A thumb-driven rod has to push the round ejector sleeve on the pipette's head down 5.5 mm, whichever way the head is turned. Design the part that joins them.

Heights count down from the handle's lower edge, distances from the neck's axis. The neck is 12 mm across. The sleeve's top, a ring 12.3 to 18.8 mm across, is 18 mm down. The rod is 3 mm thick, 17 mm ahead, and pushes with up to 22 N. It ends 8.5 mm down in a point 1.5 mm long with a 1.6 mm flat.

A nut up to 22.2 mm across sits 1 to 13 mm down; fingers must reach it from behind. A tab of the handle hangs 20.5 mm ahead.

The part comes off with the head. It must find the rod again from 19° out, and stay on it when pulled 6 mm down by hand. Wiped with ethanol; 5,000 a year.

The head turns and the rod doesn't, so the part is a ring round the neck with a nose toward the rod. The ring's flat underside bears on the sleeve at any angle. Its 13.2 mm bore leaves 0.6 mm round the neck.

The rod pushes 17 mm from the axis, but the sleeve supports the ring only out to 9.4 mm. So 22 N tips the yoke with 22 × (17 − 9.4) = 167 N·mm. An 8 mm deep socket on the rod holds it upright. That depth also leaves 2 mm on the rod when the yoke is pulled down 6 mm.

The socket's upper 6 mm widen sideways into a funnel that opens to 13 mm. The point's edge can be 6.5 − 0.8 = 5.7 mm off at a 17 mm radius, which is about 19°. The funnel runs out through the nose's front wall, 13 mm wide at the top and 6 mm deep, because that wall curves in across it. Left whole, the wall would leave a slot only 1.7 mm wide at 19°, and the 3 mm rod would enter freely only within about 6°; further out it could jam. The wall behind the rod and the lowest 2 mm of the socket still hold the yoke upright.

Behind, the wall stops 8.2 mm down and leaves 7 mm of the nut bare for the fingers. The nose reaches 19.6 mm and clears the tab by about 0.9 mm. It is moulded in PC-ABS with 1.3 mm walls and a 1.6 mm floor, all open upward, so the mould needs no slides.

The model, in build123d:

```python
"""Ejector yoke."""

from math import radians, tan
from build123d import *

DRAFT = 0.6
NECK_R = 6
YOKE_ROWS = [(-18, 11.7, 11.7), (-13, 12.1, 16.3), (-8.5, 12.5, 19.1), (-4.5, 12.7, 19.8), (-0.5, 12.9, 20)]  # height, radius, reach of the nose
YOKE_WALL, YOKE_STEP = 1.3, (-4.4, -8.2)
FUNNEL_HALF, FUNNEL_DEEP, FUNNEL_WALL = 6.5, 6, 1.6
ROD_Y = -17
ROD_D = 3
ROD_FOOT = -8.5
POINT_R = 0.8
POINT_L = 1.5
CUT = Mode.SUBTRACT


def turned(*points):
    """An outline of (r, z) points, turned about Z."""
    with BuildPart() as part:
        with BuildSketch(Plane.XZ):
            Polygon(*points, align=None)
        revolve()
    return part.part


def peg(d, start, end, draft=DRAFT):
    """A round boss or hole along Z, d across at start, that narrows toward end."""
    return turned((0, start), (d / 2, start), (d / 2 - abs(end - start) * tan(radians(draft)), end), (0, end))


def pad(width, length, start, end, corner=0, draft=DRAFT):
    """A rectangular block or pocket along Z that narrows from start toward end."""
    with BuildPart() as part:
        with BuildSketch(Plane.XY.offset(start)):
            RectangleRounded(width, length, corner) if corner else Rectangle(width, length)
        extrude(amount=end - start, taper=draft)
    return part.part


def yoke_body(inset=0):
    with BuildPart() as body:
        for z, radius, nose in YOKE_ROWS:
            with BuildSketch(Plane.XY.offset(z)):
                with BuildLine():
                    r = radius - inset
                    CenterArc((0, 0), r, 0, 180)
                    Bezier((-r, 0), (-r, inset - nose), (0, inset - nose), weights=[1, 0.7, 1])
                    Bezier((0, inset - nose), (r, inset - nose), (r, 0), weights=[1, 0.7, 1])
                make_face()
        loft()
    return body.part


foot, top, bore = YOKE_ROWS[0][0], YOKE_ROWS[-1][0], ROD_D / 2 + 0.05
inside = -ROD_Y - ROD_D / 2
with BuildPart() as nose:  # a funnel in it turns the yoke onto the rod's point when the head goes on
    with BuildSketch(Plane.XZ):
        Polygon((-15, foot), (15, foot), (15, top + 0.1), (FUNNEL_HALF, top + 0.1), (0.8, top - FUNNEL_DEEP),
                (-0.8, top - FUNNEL_DEEP), (-FUNNEL_HALF, top + 0.1), (-15, top + 0.1), align=None)
    extrude(amount=25)
    add(peg(2 * inside, foot, top + 0.1, 0))
    add(peg(2 * (inside - FUNNEL_WALL), top + 0.1, foot), mode=CUT)
with BuildPart() as room:
    add(yoke_body(YOKE_WALL))
    split(bisect_by=Plane.XY.offset(foot + 1.6))
    with Locations((0, ROD_Y)):  # the funnel runs out through the front wall, which curves in across the rod's way
        add(pad(2 * FUNNEL_HALF + 1, 8, top - FUNNEL_DEEP - 1, top + 1, draft=0))
    add(nose.part, mode=CUT)
with BuildPart() as yoke:
    add(yoke_body())
    fillet(yoke.edges().group_by(Axis.Z)[0], 0.8)
    add([room.part, peg(2 * NECK_R + 1.2, foot - 1, foot + 3, 0)], mode=CUT)
    with Locations((0, YOKE_STEP[0] + 15)):  # low behind, where the fingers turn the nut
        add(pad(40, 30, YOKE_STEP[1], 2, draft=-3), mode=CUT)
    with Locations((0, ROD_Y, ROD_FOOT)):  # the socket is deeper than the yoke can be pushed down
        add(turned((0, 0), (POINT_R + 0.05, 0), (bore, POINT_L), (bore, -ROD_FOOT), (0, -ROD_FOOT)), mode=CUT)

result = yoke.part
```
